In a bioreactor station, mains electrics sit above a water circuit. This part carries the electrics and separates the two; 500 are needed a year. Datum: x from the cabinet's left side, y from the front of its body, z from the bench.
- Top face at z 300. Water joints reach z 248.
- It slides in from the rear between flanges at x 7 and 453, and fits between walls at y 57 and 303. Each wall has M4 screws at z 283, x 60 and 400.
- Power supply, 0.66 kg, centred at 378, 176: four M4 threads, 50 mm apart in x and 150 in y.
- Two relays at 170, 250 and 100, 250: M4 screws 47.6 mm apart in x.
- Circuit board, 180 x 110 mm: six M3 screws at x 75, 160 and 245, y 95 and 195.
- A warm metal horn, x 8 to 43, y 110 to 134, stands through the shelf without touching. It arrives from the left, after the shelf.
- One 20 mm grommet at 45, 215; three earth studs; four cable ties.

The top must be flat for the supply, relays and board, while the screws come in through the walls in front and behind. A channel does both: 2 mm 5052 sheet, laser-cut, with the front and rear edges folded down 26 mm. The folds also stiffen the long edges. The wall screws lie 17 mm below the top, which leaves 9 mm of flange under them.

The sheet is 440 mm wide, so it clears the frame's flanges by 3 mm a side as it slides in.

The horn comes in sideways with its panel, so a closed hole would block it. I cut a notch from the left edge instead, 30 mm wide and reaching x 46. That leaves 3 mm of air on the horn's three sides and keeps the opening over the water small.

Relays and wall screws get clinch nuts in 5.4 mm holes, because the sheet is too thin to tap. The board stands on six pressed-in standoffs. The supply has its own threads and needs only 4.5 mm holes.

The model, in OpenSCAD:

```openscad
// Shelf. Carries the electrics above the water circuit.

$fn = 96;
eps = 0.1;

WIDTH = 460;
REAR = 305;
WALL = 5;
SHEET = 2;
LIP = 26;
BULKHEAD_Y = 55;
SHELF_Z = 300;
X0 = WALL;
X1 = WIDTH - WALL;
BOARD = [180, 110, 1.6];
BOARD_AT = [70, 90];
BOARD_HOLES = [for (x = [5, BOARD[0] / 2, BOARD[0] - 5], y = [5, BOARD[1] - 5]) [x, y]];
SUPPLY_AT = [378, 176];
SUPPLY_HOLES = [for (x = [-75, 75], y = [-25, 25]) [x, y]];
RELAYS_AT = [[170, 250], [100, 250]];  // water heater, heat blanket
RELAY_PITCH = 47.6;
EARTHS = [[245, 250], [270, 200], [275, 235]];  // studs
SHELF_GROMMETS = [[45, 215]];
TIES = [  // bars for cable ties: place, angle of the wires' way
    [[302, 175], 90],  // mains
    [[302, 125], 90],  // switched
    [[205, 286], 0],   // relays
    [[140, 74], 0],    // heater
];
BLOCK_T = 35;
BLOCK_Y = [110, 190];
AIR_GAP = 3;
BLOCK_X = X0 + BLOCK_T;
HORN_Y = 134;
FIXINGS = [for (x = [60, 400]) [x, SHELF_Z - 17]];  // x, z; the same in both flanges

x0 = X0 + 5;
x1 = X1 - 5;
y0 = BULKHEAD_Y + 3 * SHEET;
y1 = REAR - 3 * SHEET;

// Section (y, z) of the space under a surface with bends of radius r.
module fold(r, low) {
    bend_z = SHELF_Z - 2 * SHEET;
    hull() {
        for (y = [y0, y1])
            translate([y, bend_z]) circle(r);
        translate([y0 - r, low]) square([y1 - y0 + 2 * r, bend_z - low]);
    }
}

// The sheet with a right-angled bend, one thickness in radius, along the front and back.
module folded_sheet() {
    translate([x0, 0, 0])
        rotate([90, 0, 90])
            linear_extrude(x1 - x0)
                difference() {
                    fold(2 * SHEET, SHELF_Z - LIP);
                    fold(SHEET, SHELF_Z - LIP - 1);
                }
}

module bore(d, at) {
    for (p = at)
        translate(p) circle(d = d);
}

// Slot with round ends, along x.
module slot(length, width) {
    hull()
        for (s = [-1, 1])
            translate([s * (length - width) / 2, 0]) circle(d = width);
}

module tie_bars() {
    for (tie = TIES)
        translate(tie[0])
            rotate(tie[1])
                for (y = [-4, 4])
                    translate([0, y]) slot(8, 3);
}

module horn_notch() {
    x = BLOCK_X + 2 * AIR_GAP;
    near = BLOCK_Y[0] - AIR_GAP;
    far = HORN_Y + AIR_GAP;
    translate([0, near])
        offset(r = 3) offset(delta = -3)
            square([x, far - near]);
}

module fixing_holes() {
    for (f = FIXINGS)  // shank of an M4 clinch nut
        translate([f[0], REAR, f[1]])
            rotate([90, 0, 0])
                cylinder(d = 5.4, h = REAR - BULKHEAD_Y);
}

difference() {
    folded_sheet();
    translate([0, 0, SHELF_Z - SHEET - eps])
        linear_extrude(SHEET + 2 * eps) {
            translate(BOARD_AT) bore(4.2, BOARD_HOLES);
            translate(SUPPLY_AT) rotate(-90) bore(4.5, SUPPLY_HOLES);
            for (relay = RELAYS_AT)
                translate(relay) bore(5.4, [[RELAY_PITCH / 2, 0], [-RELAY_PITCH / 2, 0]]);
            horn_notch();
            bore(20, SHELF_GROMMETS);
            tie_bars();
            bore(4, EARTHS);
        }
    fixing_holes();
}
```
